Six hundred of these a year will carry the moving end of a cable chain on the heads of a glue dispenser. The head offers a vertical back face with two M4 threads, 48 mm apart and 22 mm below the level on which the chain's end must lie. The chain is fixed from above by two M3 screws, 16 mm apart across the head and centred on it, 120 mm behind that face. A clip for the glue tube hangs below the same level on one M3 screw, centred, 87 mm behind the face. Chain and cables weigh on the bracket with about 10 N while the head moves sideways at 500 mm/s.

A shelf on one bent leg does the job without welding or loose nuts. I laser cut it from 4 mm 5052 aluminium, which bends without cracking at an inside radius equal to its thickness, then tumble and powder coat it.

The leg is 32 mm deep with two 4.5 mm holes for the head's screws. The shelf runs 140 mm back, 20 mm past the chain's screws. At 64 mm wide it takes both M4 screws, and its width resists the sideways jerks.

Under 10 N at 120 mm the shelf bends FL³/3EI = 0.24 mm, which a cable chain does not notice. Thinner sheet would carry the weight too, but 4 mm gives the M3 threads eight turns, so chain and tube clip screw straight into the shelf.

CAD program (FreeCAD, mm):

```python
"""Chain bracket."""

import math
import FreeCAD as App
import Part
from FreeCAD import Vector

HOOD_REAR = 598
WALL = 8
HEAD_X = 90
HEAD_SEAT = 450
HEAD_BACK = HEAD_SEAT + WALL
CHAIN_Y = 578
CHAIN_END = HEAD_X - 20
CHAIN_SCREWS = (12, 28)
SHELF_WIDE = 64
SHELF_THICK = 4
SHELF_LEG = 32
SHELF_SCREWS = (48, 22)
SHELF_CLIP_Y = 545
CLEAR = {3: 3.4, 4: 4.5, 5: 5.5, 6: 6.6, 8: 9}


def both(distance):
    """Two places that lie this far apart, about the middle."""
    return (-distance / 2, distance / 2)


def make_chain_bracket():
    t = SHELF_THICK
    outer = 2 * t
    end = HOOD_REAR - HEAD_BACK

    def at(y, z):
        return Vector(-SHELF_WIDE / 2, y, z)

    def bend(radius):
        """Arc from the leg to the shelf, about the bend's centre."""
        middle = radius * math.sqrt(0.5)
        return Part.Arc(
            at(outer - radius, -outer),
            at(outer - middle, -outer + middle),
            at(outer, -outer + radius),
        ).toShape()

    section = Part.Wire([
        bend(outer),
        Part.LineSegment(at(outer, 0), at(end, 0)).toShape(),
        Part.LineSegment(at(end, 0), at(end, -t)).toShape(),
        Part.LineSegment(at(end, -t), at(outer, -t)).toShape(),
        bend(outer - t),
        Part.LineSegment(at(t, -outer), at(t, -SHELF_LEG)).toShape(),
        Part.LineSegment(at(t, -SHELF_LEG), at(0, -SHELF_LEG)).toShape(),
        Part.LineSegment(at(0, -SHELF_LEG), at(0, -outer)).toShape(),
    ])
    piece = Part.Face(section).extrude(Vector(SHELF_WIDE, 0, 0))

    holes = [
        Part.makeCylinder(CLEAR[4] / 2, t, Vector(x, 0, -SHELF_SCREWS[1]), Vector(0, 1, 0))
        for x in both(SHELF_SCREWS[0])
    ]
    places = [(CHAIN_END + x - HEAD_X, CHAIN_Y - HEAD_BACK) for x in CHAIN_SCREWS]
    places.append((0, SHELF_CLIP_Y - HEAD_BACK))
    holes += [Part.makeCylinder(3 / 2, t, Vector(x, y, -t)) for x, y in places]
    return piece.cut(holes)


result = make_chain_bracket()
Part.show(result)
```
